Design the gear that turns the middle one of three concentric shafts in a robot's forearm. Its pinion has 25 teeth of module 2, at 93 mm, and brings 82 N m at peak to your gear.

Your shaft is a tube of 35 outside. Put zero at the circlip that holds the gear from behind. The pinion's teeth span -1 to 17. A 35 × 47 × 7 ball bearing begins at 21, and your gear must locate its inner ring, which is 38.8 across. The bearing sits in the outer tube, which also begins at 21 and turns at another speed. The key is 10 × 6 × 18, centred at 10, and stands out 2.5.

The shafts go in with their gears on, through a bore of 160 that narrows to a cast throat of 152. We need 3,000 a year. We can't grind teeth.

The distance gives 68 teeth, 140 over the tips, which pass the 152 throat with 6 all round. They are 16 wide and start at the circlip.

The other end has to touch the bearing's inner ring and nothing else. A 48 hub carries on to 20, and a last step of 38.5, only 1 high, meets the ring. That step keeps the hub 1 away from the outer tube, which turns at its own speed.

The bore is ground to 34.96. It grips the tube by 0.04, so the key doesn't rock when the drive reverses.

The gear is hobbed from 16MnCr5 and case-hardened. Each tooth is cut 0.11 thin, because the flanks stay as they come from the quench.

The part in FreeCAD (millimetres):

```python
"""J5 gear. Its z runs along the forearm's shafts: the circlip, zero in the brief, is at z = 173, and the bearing at 194."""

import math
import FreeCAD as App
import Part
from FreeCAD import Vector

LEAD = 0.5  # lead-in chamfers
TIGHT = 0.02  # on the diameter of pressed shafts
TUBE_KEY = (10, 6, 18)  # the low form of DIN 6885-3, which leaves the tubes a wall
KEY_DEPTH = {5: 3, 6: 3.5, 7: 4, 8: 5}  # in the shaft, by height
BACKLASH, QUENCH_ALLOWANCE = 0.02, 0.001

module, teeth, band = 2, 68, (173, 189)
bore = (35 - 2 * TIGHT, 173, 194)  # diameter, from, to


def polar(r, angle):
    return r * math.cos(math.radians(angle)), r * math.sin(math.radians(angle))


def lathed(profile):
    points = [Vector(r, 0, z) for r, z in profile]
    face = Part.Face(Part.makePolygon(points + points[:1]))
    return face.revolve(Vector(0, 0, 0), Vector(0, 0, 1), 360)


def keyway_top(key, d):
    return d / 2 + key[1] - KEY_DEPTH[key[1]] + 0.2


def hub_keyway(key, seat):
    d, start, end = seat
    return Part.makeBox(keyway_top(key, d), key[0], end - start, Vector(0, -key[0] / 2, start))


def half_tooth(module, teeth, r, backlash=BACKLASH):
    """Half the angle that a 20 degree involute tooth spans at a radius."""
    pitch_r, pressure = module * teeth / 2, math.radians(20)
    roll = math.acos(min(pitch_r * math.cos(pressure) / r, 1))
    return math.degrees((math.pi / 2 - backlash) / teeth + math.tan(pressure) - pressure - math.tan(roll) + roll)


def toothed(module, teeth, start, end, backlash=BACKLASH):
    """A spur gear's body, with a tooth on +x."""
    root, tip = module * (teeth / 2 - 1.25), module * (teeth / 2 + 1)
    middle = 0.6 * root + 0.4 * tip

    def at(r, side, tooth):
        return Vector(*polar(r, 360 * tooth / teeth + side * half_tooth(module, teeth, r, backlash)), start)

    edges = []
    for k in range(teeth):
        edges += [
            Part.Arc(at(root, -1, k), at(middle, -1, k), at(tip, -1, k)).toShape(),
            Part.LineSegment(at(tip, -1, k), at(tip, 1, k)).toShape(),
            Part.Arc(at(tip, 1, k), at(middle, 1, k), at(root, 1, k)).toShape(),
            Part.LineSegment(at(root, 1, k), at(root, -1, (k + 1) % teeth)).toShape(),
        ]
    return Part.Face(Part.Wire(edges)).extrude(Vector(0, 0, end - start))


def thinning(teeth):
    """Of each tooth of a spur gear that is quenched, in modules."""
    return BACKLASH + QUENCH_ALLOWANCE * teeth / 2


hub = lathed([
    (0, 189), (48 / 2, 189), (48 / 2, 193 - LEAD), (48 / 2 - LEAD, 193),
    (38.5 / 2, 193), (38.5 / 2, 194), (0, 194),
])

d, start, end = bore
hole = lathed([
    (0, start), (d / 2 + LEAD, start), (d / 2, start + LEAD),
    (d / 2, end - LEAD), (d / 2 + LEAD, end), (0, end),
])

piece = toothed(module, teeth, *band, thinning(teeth)).fuse(hub).removeSplitter()
piece = piece.cut(hole).cut(hub_keyway(TUBE_KEY, bore))

result = piece.removeSplitter()
Part.show(result)
```
